Two output windings lie one over the other in a transformer coil: 220 V inside, up to 234 V unloaded, and 24 V outside. Design the insulation between them.

The inner winding and the fillers at its ends present a smooth surface of 55.1 x 69.8 mm with corners of about 12 mm radius. The former's flanges are 44.3 mm apart and stand out beyond that surface by 4.2 mm at the sides, 3.45 mm at the back and 2.75 mm at the front. The 24 V winding above you takes 2.1 mm a side and the cover over it 0.3 mm, and all of it must stay inside the flanges.

It will run near 100 °C for years and is varnished with the rest of the coil. The coil stays on one winding machine from start to finish. We make 20,000 a year.

The flanges stand out least at the front, 2.75 mm. The outer winding and cover take 2.4 mm, which leaves 0.35 mm: three laps of 0.1 mm fit and a fourth doesn't.

I use three laps of 0.1 mm polyester film, 0.3 mm in all. With three laps, a pinhole or a nick from the wire in one still leaves two whole ones. The film goes on as tape from the winding machine, so the coil stays in its set-up, and it follows the rounded corners without a fold.

The band is 44.3 mm wide, the full distance between the flanges. If it stopped with the wire, the two windings would face each other round a bare edge.

CAD program (CadQuery, mm):

```python
"""Outer barrier."""

import cadquery as cq

CORE_W, STACK = 96, 46
LEG = CORE_W / 6
TONGUE = 2 * LEG
BOBBIN_L, BORE_PLAY, TUBE_WALL, TUBE_R = 47.5, 0.5, 1.4, 1.5
BORE_W, BORE_D = TONGUE + BORE_PLAY, STACK + BORE_PLAY
TUBE_W, TUBE_D = BORE_W + 2 * TUBE_WALL, BORE_D + 2 * TUBE_WALL
FLANGE_T = 1.6
CONTROL = (5.9, 9.9)
LOW = (10.2, 12.3)
TAP_ROOM = 0.7  # at the front, where two taped leads cross the primary's last layer
BOW = 1.1
COIL_H = BOBBIN_L - 2 * FLANGE_T

inside = CONTROL[1]
outside = LOW[0]
height = COIL_H


def block(build):
    """The coil filled out to build over the tube, with the tap room at the front."""
    return (
        cq.Workplane("XY", origin=(0, -TAP_ROOM / 2, 0))
        .box(TUBE_W + 2 * build, TUBE_D + 2 * build + TAP_ROOM, height)
        .edges("|Z")
        .fillet(TUBE_R + BOW * build)
    )


result = block(outside).cut(block(inside))
```
